Two of these per stage, 2,000 a year, hold the ends of a thin steel cover strip that must not creep as a carriage slides along it.

- The strip is 34 mm wide and 0.15 mm thick. It lies flat on a land 47 mm wide and 10 mm long.
- The land has two M3 threads, 19 mm either side of the middle and halfway along its length, 5.5 mm deep.
- In an overrun the carriage can come within 2 mm of the land's inner edge, at and above strip height. Nothing may stand out over that edge.
- The strip is taken off for service, so the part must come away from above with a hand key.
- Dry dust and chips fall on it.

A firm grip on the foil is the whole task, and a plain stiff bar with a flat underside gives it. It matches the land, 47 x 10 mm, and nothing reaches over the inner edge toward the carriage.

The screws pass outside the foil: the 3.4 mm holes begin 17.3 mm from the middle, and the foil ends at 17. The foil needs no holes, and since it stands 0.15 mm proud of the land, the bar presses on it alone.

The pressure isn't even. The screws pull 2 mm outside the foil, so the bar bows and grips mainly near the foil's two edges. At 1,000 N a screw, its middle rises by about 2,000 N mm x (34 mm)² / (8 x 69,000 N/mm² x 35.7 mm⁴) = 0.12 mm. Against creep the whole load counts, not its spread: 2,000 N with a friction of 0.1 on each face of the foil holds 400 N, and a carriage that slides along so thin a foil drags it with some newtons.

A thickness of 3.5 mm takes the countersinks, 1.7 mm deep, and leaves 1.8 mm of straight hole below. The heads lie flush and leave no pocket round them for chips.

The bar is milled from 6061-T6 flat stock and anodised. The upper edge toward the carriage has a 1.5 mm round.

CAD program (build123d, mm):

```python
"""Strip clamp. The edge toward the carriage is at -x."""

from build123d import *

CLEAR = {2: 2.4, 3: 3.4, 4: 4.5}
SINK = {3: 6.72, 4: 8.96}  # ISO 10642: head diameter
FRAME_W = 50
FLANGE_T = 10
FLANGE_STEP = 1.5
CLAMP_W = FRAME_W - 2 * FLANGE_STEP
CLAMP_T = 3.5
CLAMP_SCREWS = 38
CLAMP_ROUND = 1.5
UP = (Align.CENTER, Align.CENTER, Align.MIN)
DOWN = (Align.CENTER, Align.CENTER, Align.MAX)
SIDES = (-1, 1)


def bore(d, depth, lead_in=0):
    """A hole of the given depth below each current place; here it goes right through the bar."""
    Cylinder(d / 2, depth, align=DOWN, mode=Mode.SUBTRACT)
    if lead_in:
        Cone(d / 2, d / 2 + lead_in, lead_in, align=DOWN, mode=Mode.SUBTRACT)


def countersunk(size, depth):
    bore(CLEAR[size], depth, (SINK[size] - CLEAR[size]) / 2)


with BuildPart() as clamp:
    Box(FLANGE_T, CLAMP_W, CLAMP_T, align=UP)
    fillet(clamp.edges().filter_by(Axis.Y).group_by(Axis.Z)[-1].sort_by(Axis.X)[0], CLAMP_ROUND)
    with Locations(*[(0, s * CLAMP_SCREWS / 2, CLAMP_T) for s in SIDES]):
        countersunk(3, CLAMP_T)

result = clamp.part
```
